- Seals a round metal lid on the back of a robot's elbow housing against coolant mist. The lid comes off for service and the seal should be reusable.
- Datum: centre of the window in the housing.
- Window: 86 mm in diameter, in a flat milled face.
- Lid: flat aluminium, 5 mm thick, 108 mm in diameter.
- Four M4 screws pass through on a 97 mm circle, at 45 degrees to the vertical.
- Below the lid, the edge of a sliding motor plate comes within 54.2 mm of the centre.
- The lid's exact height over the face does not matter.
- 400 a year.

Both faces are flat and pulled together by only four screws, so the seal should be soft enough to follow a slightly bowed lid. A flat ring of NBR does that, withstands coolant and oil, and comes off whole when the lid is opened. It is die-cut from 1.5 mm sheet and seats at about 1.2 mm, a squeeze of a fifth.

The outside is 108 mm, flush with the lid, but for a straight flat across its bottom, 52 mm below the centre. A full circle would leave the sliding plate only 0.2 mm even before the rubber is squeezed. Rubber keeps its volume, so at 1.2 mm thick the 11 mm band spreads to about 13.7 mm, 1.4 mm at each edge, and a full circle would run about 1.2 mm into the plate at the near end of its slide. The flat leaves 9 mm of band at its middle, which spreads 1.1 mm at each edge. Once squeezed, the ring is then about 1.1 mm from the plate there, and 0.9 mm at the ends of the flat. The screw holes would let the ring go on in four ways, so the fitter has to turn the flat to the plate.

The inside is 86 mm, flush with the window, which uses the whole overlap except at the flat. The four holes are 4.5 mm and lie in the middle of the 11 mm band, so 3.25 mm of rubber remains on either side of each screw. A narrower ring would lose its seal there first.

The part in CadQuery (millimetres):

```python
"""Rear lid gasket."""

import cadquery as cq

CLEAR = {3: 3.4, 4: 4.5, 5: 5.5, 6: 6.6, 8: 9, 10: 11, 12: 13.5, 16: 18}
RUBBER_T = 1.5
LID_RIM = 11
REAR_WINDOW = 86

window = REAR_WINDOW
count = 4
flat = 52  # from the centre down to the straight bottom edge: room for the squeezed rubber beside the sliding plate

gasket = (
    cq.Workplane("XY")
    .circle(window / 2 + LID_RIM)
    .circle(window / 2)
    .polarArray((window + LID_RIM) / 2, 180 / count, 360, count)
    .circle(CLEAR[4] / 2)
    .extrude(RUBBER_T)
)

below = (
    cq.Workplane("XY")
    .center(0, -flat - LID_RIM / 2)
    .rect(window + 2 * LID_RIM, LID_RIM)
    .extrude(RUBBER_T)
)

result = gasket.cut(below)
```
